This gear turns the steered drive wheel of a pallet truck. It is clamped between the drive gearbox and the bearing in which the gearbox hangs.

Datum: the gearbox's top flange face, on the steering axis.
- Gearbox: flange 166 across, neck 115 across rising through the gear, eight M8 threads on a 139 circle.
- Bearing: underside 25 above the datum. Its inner ring turns with the gear; its outer ring starts at 172 across and stands still.
- Pinion: module 3, 20°, 17 teeth, axis 153 away, teeth from -1 to +23.
- Ratio 5:1.
- Torque 220 N m rated, 600 N m peak, both ways, within ±90°.
- The clamped faces also carry 7.9 kN of wheel load.
- Greased, dusty surroundings. 150 a year.

Five times 17 teeth makes 85, and at module 3 the pitch circles of 255 and 51 give the 153 mm centre distance. Peak torque puts 600 / 0.1275 = 4.7 kN on the teeth. With a face 22 wide and a form factor of about 0.44, that bends them by some 160 MPa.

The blank is turned from 42CrMo4, drilled and hobbed. The teeth are then hardened at the skin against wear, and the bore is ground.

The pinion's 24 mm overlaps the 22 mm face by 1 mm at each side. A hub 166 across stands 3 mm above the teeth and fills the 25 mm gap, so the teeth clear the bearing's fixed outer ring. The 115.04 bore centres on the gearbox's neck and has a lead-in at its foot. Eight 9 mm holes pass the clamping screws. Teeth are thinned by 0.2 for backlash.

The model, in CadQuery:

```python
"""Ring gear."""

import math
import cadquery as cq

CLEAR = {3: 3.4, 4: 4.5, 5: 5.5, 6: 6.6, 8: 9, 10: 11, 12: 13.5, 16: 17.5}
NECK_D = 115
MODULE = 3
RING_TEETH = 85
BACKLASH = 0.2
GEAR_W = 22
GEAR_HUB = 3
SLEW_INNER_PCD = 139
FLANGE_NECK = 166


def gear_section(teeth):
    """Involute spur gear of 20 degrees, with a tooth on +x."""
    pitch, angle = MODULE * teeth / 2, math.radians(20)
    base, root, tip = pitch * math.cos(angle), pitch - 1.25 * MODULE, pitch + MODULE
    involute = lambda a: math.tan(a) - a
    half = lambda r: (math.pi * MODULE / 2 - BACKLASH) / (2 * pitch) + involute(angle) - involute(math.acos(min(base / r, 1)))
    radii = [root + (tip - root) * k / 4 for k in range(5)]
    polar = lambda r, a: (r * math.cos(a), r * math.sin(a))
    step = 2 * math.pi / teeth
    sketch = cq.Workplane("XY").moveTo(*polar(root, -half(root)))
    for k in range(teeth):
        mid = k * step
        sketch = (
            sketch
            .spline([polar(r, mid - half(r)) for r in radii[1:]], includeCurrent=True)
            .threePointArc(polar(tip, mid), polar(tip, mid + half(tip)))
            .spline([polar(r, mid + half(r)) for r in radii[-2::-1]], includeCurrent=True)
            .threePointArc(polar(root, mid + step / 2), polar(root, mid + step - half(root)))
        )
    return sketch.close()


bore = (
    cq.Workplane("XZ")
    .polyline([
        (0, 0),
        (NECK_D / 2 + 1, 0),
        (NECK_D / 2 + 0.02, 1),
        (NECK_D / 2 + 0.02, GEAR_W + GEAR_HUB),
        (0, GEAR_W + GEAR_HUB),
    ])
    .close()
    .revolve(360, (0, 0, 0), (0, 1, 0))
)

slew_inner_holes = (
    cq.Workplane("XY")
    .polarArray(SLEW_INNER_PCD / 2, 22.5, 360, 8)
    .circle(CLEAR[8] / 2)
    .extrude(GEAR_W + GEAR_HUB)
)

gear = (
    gear_section(RING_TEETH)
    .extrude(GEAR_W)
    .union(cq.Workplane("XY").circle(FLANGE_NECK / 2).extrude(GEAR_W + GEAR_HUB))
    .cut(bore)
    .cut(slew_inner_holes)
)

result = gear
```
